A motor pod slides over the end of a drone's carbon arm tube, 40 mm outside and 38 mm inside. Two M3 screws from below secure it. The tube's 1 mm wall can't hold a thread, so this part provides one inside.

Datum: the axis of a 3 mm dowel that enters the tube from below, between the screws, and ends 18 mm from the tube's centre.
- Screws 7 mm either side of the dowel, along the tube; their tips end 14 mm from the tube's centre.
- Tightening torque 1 N m, or about 1.7 kN a screw.
- A rubber bung begins 13 mm from the dowel, toward the tube's end.
- Leads pass over the part and hang to 12 mm below the tube's centre.
- Damp air and rotor vibration.

Needed: 720 a year.

Two loose nuts inside a closed tube could turn or fall, so both threads go into one bar, bonded to the wall. Its outer face is milled to a radius of 18.95 mm, to lie close against the tube. Over some 150 mm² of contact, the screws' 3.4 kN presses on the carbon with about 23 MPa; on a flat bar it would fall on two edges.

The bar is 4.5 mm thick, which gives an M3 thread one and a half diameters in 6061. Its inner face stays 14.45 mm from the tube's centre, clear of the leads. At 22 mm long it ends 2 mm short of the bung, with 4 mm of metal beyond each screw's axis.

The dowel ends inside the bar's thickness, so a 3.4 mm clearance hole in the middle lets it through. The bar is 8 mm wide, tumbled to remove edges that could chafe the leads, and anodised.

The model, in build123d:

```python
"""Nut bar. The origin is where the dowel's axis meets the tube's; +x points down, and z runs along the tube."""

from build123d import *

CLEAR = {3: 3.4, 4: 4.5, 5: 5.3, 6: 6.4}  # clearance holes
TUBE_D = 40
TUBE_WALL = 1
NECK_PITCH = 7
NUT_BAR, NUT_BAR_R = (4.5, 8, 22), TUBE_D / 2 - TUBE_WALL - 0.05


def drilled(holes, d, depth):
    """Drill bodies that enter at each place and run against its z."""
    return [place * Solid.make_cylinder(d / 2, depth + 2, Plane((0, 0, -depth))) for place in holes]


def radial(r, z, angle=0):
    """The place on a turned piece's side, with z pointing out of it."""
    return Rot(0, 0, angle) * Pos(r, 0, z) * Rot(0, 90, 0)


NUT_BAR_HOLES = [radial(NUT_BAR_R, k * NECK_PITCH) for k in (-1, 0, 1)]  # the middle one clears the pod's dowel


def nut_bar_outline():
    with BuildSketch() as outline:
        with Locations((NUT_BAR_R, 0)):
            Rectangle(2 * NUT_BAR[0], NUT_BAR[1])
        Circle(NUT_BAR_R, mode=Mode.INTERSECT)
    return outline.sketch


with BuildPart() as bar:
    extrude(nut_bar_outline(), NUT_BAR[2] / 2, both=True)
    add(drilled(NUT_BAR_HOLES[::2], 3, NUT_BAR[0] + 1) + drilled(NUT_BAR_HOLES[1:2], CLEAR[3], NUT_BAR[0] + 1), mode=Mode.SUBTRACT)

result = bar.part
```
